A soft battery cell lies in the belly of a toy quadcopter, on top of a screwed door. Something has to keep it from rattling when the toy bumps and lands, without denting its pouch.

- Cell: 20 x 37 mm, 14 g, underside 2.1 mm above the door's inner face.
- Cell leads: 1.3 mm thick, in the same gap, one along each side with its inner edge 7.4 mm from the centre line; they cross toward the middle beyond 12 mm from the centre at the rear.
- The pad must stay with the door when the battery is changed.
- Needed: 100,000 a year.

Foam spreads the push over the pouch and makes up for cells that vary in thickness. I take self-adhesive sheet, 3 mm thick. In the 2.1 mm gap it is squeezed by 0.9 mm, or 30 %, so it keeps pressing when the cell is a little thin.

The plan is 14 x 22 mm. Half the width is 7 mm, which leaves the leads their lanes on both sides, and half the length is 11 mm, short of where they cross. Nothing then pinches a wire against the pouch.

The adhesive side goes on the door, so the cell comes out freely. The outline is a plain rectangle with 1 mm corners, blanked from the sheet in one stroke; rounded corners also peel less easily.

The model, in build123d:

```python
"""Cell pad."""

from build123d import *

CELL_PAD = (14, 22, 3)
PAD_CORNER = 1
size = CELL_PAD

with BuildPart() as pad:
    with BuildSketch():
        RectangleRounded(size[0], size[1], PAD_CORNER)
    extrude(amount=size[2])

result = pad.part
```
